- Job: hold a satellite receiver clear of a drone's hull, with open sky above it.
- Datum: hull centre at the waist, z up, nose toward -y.
- Foot: on the skin at (150, 2), about 37 mm up, where there is a 9.3 mm hole. The skin's surface data is supplied.
- Receiver: a 56 mm round board weighing 30 g, centred on (156, 31), underside at z 74.5. Its 2.6 mm cable must reach the hull unseen and dry.
- Cover: a 74 mm dome with a 1.4 mm wall, rim at z 77. Four 2.2 mm screws enter it from below, on a 31 mm radius at 45° to the axes; their heads bear at z 70.8.
- Propeller tips pass 279.5 mm from the hull's centre, at about z 61.
- Flight at 20 m/s, in rain, -20 to +45 °C.
- 40 a year.

A leaning stalk with a cable inside and a cup on top would take many set-ups to mill. Powder-printed PA12 makes it without supports or tooling, and nylon doesn't screen the receiver.

The stalk is an ellipse with its long axis fore and aft, so it meets the wind edge on. It narrows to 12 × 32 mm at z 58 and widens again into the cup. An oval foot, 25 × 46 mm, follows the skin and spreads the glue; a 9 mm spigot locates it in the hole.

A 6 mm channel runs from cup to spigot, with ample room for the 2.6 mm cable.

The cup is 74 mm across, flush with the dome. A lip inside its rim rises 2 mm into the dome, with 0.2 mm of play, and makes rain turn a corner. Four bosses take the screws from below, so no hole faces the sky.

The lip alone doesn't keep the cable dry. At 20 m/s the wind presses with ½ × 1.2 × 20² = 240 Pa, which lifts water 24 mm, and the lip stands only 2 mm; what gets over it runs down the channel into the hull. So the dome is bedded in a 1 mm bead of peelable silicone round the lip, with a dab under each screw's head. The bead's section of 0.79 mm² more than fills the gap beside the lip, 0.2 × 2 = 0.4 mm², and the surplus is wiped off. The silicone is a neutral-curing one, as the acid from the common kind would corrode the receiver. Whoever takes the dome off peels the old bead away and lays a new one.

The part in CadQuery (millimetres):

```python
"""Right mast, as seen from in front of the drone; it stands on the drone's own left."""

import math
import cadquery as cq

BOND = 0.15  # glue line
ARM_AZIMUTHS = (0, 60, 120, 180, 240, 300)  # the hull has a stub for each arm
HULL_HOLLOW_R, HULL_FLARE, HULL_FULLNESS = 160, 5.13, 2.5
HULL_TOP = ((-60, 54), (0, 57), (60, 54), (100, 48.5), (130, 42), (160, 34), (190, 27.5), (215, 24))
HULL_BELLY = ((-40, 103.5), (0, 104), (40, 103.5), (65, 101.5), (90, 95), (120, 79), (145, 58), (165, 42), (190, 27.5), (215, 22))
HULL_SECTIONS = ((200, 6.1), (193, 7.2), (185, 8.6), (176, 10.2), (166, 12), (155, 13.8), (143, 15.8), (130, 17.7), (116, 19.6), (102, 21.2),
                 (88, 22.7), (74, 24), (60, 25.3), (46, 26.5), (33, 27.5), (21, 28.4), (11, 29.2), (4, 29.7), (0, 30))
BELLY_DRAFT = 0.05  # the share of its curve that the belly loses at the waist, so that it leaves the plug
SWELL_X, SWELL_LONG, SWELL_WIDE, SWELL_DEEP = 140, 52, 55, 13
LID_PROUD = 1.2
MAST_ROWS = ((26, 149, 1, 11, 21), (38, 150, 2, 8.5, 19), (47, 151, 6, 6.5, 17), (58, 153, 11, 6, 16), (67, 154, 15, 7, 17), (72, 155, 19, 11, 22))
MAST_SPIGOT = (150, 2)
PUCK_AT = (156, 31)
PUCK_D = 74
PUCK_SEAM = 77
SPIGOT_D = 9
MAST_FOOT, DOME_SCREW_R, DOME_SCREW_SEAT = (12.5, 23), 31, 6.2  # half axes of the flange; the screws' heads lie so far under the seam


def polar(radius, angle, centre=(0, 0)):
    return (centre[0] + radius * math.cos(math.radians(angle)), centre[1] + radius * math.sin(math.radians(angle)))


def spaced(points, count):
    """Points at even steps along a fine polyline, and the step."""
    lengths = [math.dist(a, b) for a, b in zip(points, points[1:])]
    step = sum(lengths) / count
    inner, run = [], 0
    for a, b, length in zip(points, points[1:], lengths):
        while len(inner) < count - 1 and step * (len(inner) + 1) < run + length:
            share = (step * (len(inner) + 1) - run) / length
            inner.append(tuple(p + (q - p) * share for p, q in zip(a, b)))
        run += length
    return [points[0], *inner, points[-1]], step


def curve(rows):
    """A smooth function through rows of (x, value)."""
    spline = cq.Edge.makeSpline([cq.Vector(x, v, 0) for x, v in rows], parameters=[x for x, _ in rows])
    return lambda x: spline.positionAt(x, mode="parameter").y


top_ridge, belly_ridge = curve(HULL_TOP), curve(HULL_BELLY)


def hull_width(x, y):
    """0 on the ridge of an arm stub, 1 on the star-shaped waist line."""
    return (math.hypot(x, y) / HULL_HOLLOW_R) ** HULL_FLARE * abs(math.sin(3 * math.atan2(y, x)))


def hull_ridge(x, y, side):
    """The height (side 1) or depth (side -1) of the hull's ridge at this radius; the belly swells over the retracts."""
    if side > 0:
        return top_ridge(math.hypot(x, y))
    swell = max(1 - ((abs(x) - SWELL_X) / SWELL_LONG) ** 2 - (y / SWELL_WIDE) ** 2, 0)
    return belly_ridge(math.hypot(x, y)) + SWELL_DEEP * swell ** 2


def hull_profile(side):
    """Where the hull's curve starts at the waist, and its height from there to the ridge."""
    start = BELLY_DRAFT if side < 0 else 0
    return start, (1 + start ** HULL_FULLNESS) ** (1 / HULL_FULLNESS) - start


def hull_point(x, y, side=1):
    start, full = hull_profile(side)
    share = (max(1 - hull_width(x, y) ** HULL_FULLNESS, 0) + start ** HULL_FULLNESS) ** (1 / HULL_FULLNESS) - start
    return (x, y, side * hull_ridge(x, y, side) * share / full)


def hull_normal(x, y, z, side=1):
    start, full = hull_profile(side)

    def level(x, y, z):
        return hull_width(x, y) ** HULL_FULLNESS + (start + full * abs(z) / hull_ridge(x, y, side)) ** HULL_FULLNESS

    d = 0.01
    return cq.Vector(level(x + d, y, z) - level(x - d, y, z), level(x, y + d, z) - level(x, y - d, z), level(x, y, z + d) - level(x, y, z - d)).normalized()


def hull_rib(spine, rim, side, flat):
    """Points from the waist at rim up to the ridge over spine, each with the way in which it grows; flat keeps that way in the rib's plane."""
    shares = [round(math.cos(k * math.pi / 160), 12) ** (2 / HULL_FULLNESS) for k in range(1, 81)]
    points, step = spaced([(*rim, 0), *(hull_point(*(a + (b - a) * f for a, b in zip(spine, rim)), side) for f in shares)], 12)
    across, rib = cq.Vector(rim[0] - spine[0], rim[1] - spine[1], 0).normalized(), []
    for point in points:
        normal = hull_normal(*point, side)
        way = across * normal.dot(across) + cq.Vector(0, 0, normal.z) if flat else normal
        rib.append((cq.Vector(*point), way * (1 / way.dot(normal))))
    return rib, step


def hull_sector(out):
    """One sixth of the upper skin and its mouth: a loft through rings that fold from the stub's mouth to the hollows between the arms."""
    rings = []
    for k, (spine, angle) in enumerate(HULL_SECTIONS):
        radius = HULL_HOLLOW_R / math.sin(math.radians(3 * angle)) ** (1 / HULL_FLARE)
        foot, ring = (spine if k else radius * math.cos(math.radians(angle)), 0), []
        for side, hand in ((1, 1), (1, -1), (-1, -1), (-1, 1)):
            rib, step = hull_rib(foot, polar(radius, hand * angle), side, k == 0)
            points = [point + way * out for point, way in rib]
            lead = (points[-1] * 3 - points[-2] * 4 + points[-3]) * 0.5
            ring.append(cq.Edge.makeSpline(points, tangents=[cq.Vector(0, 0, side * step), lead], parameters=list(range(13)), scale=False))
        rings.append(ring)
    skin = cq.Solid.makeLoft([cq.Wire.assembleEdges(ring) for ring in rings])
    return [f for f in skin.Faces() if f.geomType() != "PLANE" and f.Center().z > 0], rings[0][:2]


def hull(out):
    """The solid core above the waist, grown by out."""
    sheets, mouth = hull_sector(out)
    sill = cq.Edge.makeLine(mouth[0].startPoint(), mouth[1].startPoint())
    sector = [*sheets, cq.Face.makeFromWires(cq.Wire.assembleEdges([*mouth, sill]))]
    rim = [sill, *(e for f in sheets for e in f.Edges() if abs(e.Center().z) < 1e-4)]
    turns = [cq.Location((0, 0, 0), (0, 0, 1), azimuth) for azimuth in ARM_AZIMUTHS]
    faces = [f.moved(turn) for turn in turns for f in sector]
    waist = cq.Wire.assembleEdges([e.moved(turn) for turn in turns for e in rim])
    return cq.Solid.makeSolid(cq.Shell.makeShell([*faces, cq.Face.makeFromWires(waist)]))


DOME_SCREWS = [polar(DOME_SCREW_R, a) for a in (45, 135, 225, 315)]


def make_right_mast():
    up = cq.Vector(0, 0, 1)
    mast = cq.Workplane(obj=cq.Solid.makeLoft([
        cq.Wire.makeEllipse(half_chord, half_thick, cq.Vector(x, y, z), up, cq.Vector(0, 1, 0))
        for z, x, y, half_thick, half_chord in MAST_ROWS
    ]))
    foot = (
        cq.Workplane("XY", origin=(*MAST_SPIGOT, MAST_ROWS[0][0]))
        .ellipse(*MAST_FOOT)
        .extrude(50 - MAST_ROWS[0][0])
        .intersect(cq.Workplane(obj=hull(LID_PROUD)))
    )
    spigot = cq.Workplane("XY", origin=(*MAST_SPIGOT, 30)).circle(SPIGOT_D / 2).extrude(10)
    mast = mast.union(foot).cut(cq.Workplane(obj=hull(BOND))).union(spigot)

    # the dome is bedded in silicone round the lip, and so are its screws' heads
    r = PUCK_D / 2
    puck = (
        cq.Workplane("XZ", origin=(*PUCK_AT, PUCK_SEAM))
        .polyline([(0, -7), (r - 9, -6.5), (r - 1, -4), (r, -2.5), (r, 0), (r - 1.6, 0), (r - 1.6, 2), (r - 3, 2), (r - 3, -2.5), (0, -2.5)])
        .close()
        .revolve(360, (0, 0, 0), (0, 1, 0))
    )
    screws = cq.Workplane("XY", origin=(*PUCK_AT, PUCK_SEAM - DOME_SCREW_SEAT)).pushPoints(DOME_SCREWS)
    mast = (
        mast.union(puck)
        .union(screws.circle(2.6).extrude(2, combine=False))
        .cut(screws.circle(2.6).extrude(-2, combine=False))
        .cut(screws.circle(1.25).extrude(DOME_SCREW_SEAT, combine=False))
    )

    duct = cq.Solid.makeLoft([
        cq.Wire.makeCircle(3, cq.Vector(x, y, z), up)
        for z, x, y in ((29, *MAST_SPIGOT), (41, *MAST_SPIGOT), (PUCK_SEAM, *MAST_ROWS[-1][1:3]))
    ], True)
    return mast.cut(cq.Workplane(obj=duct))


result = make_right_mast()
```
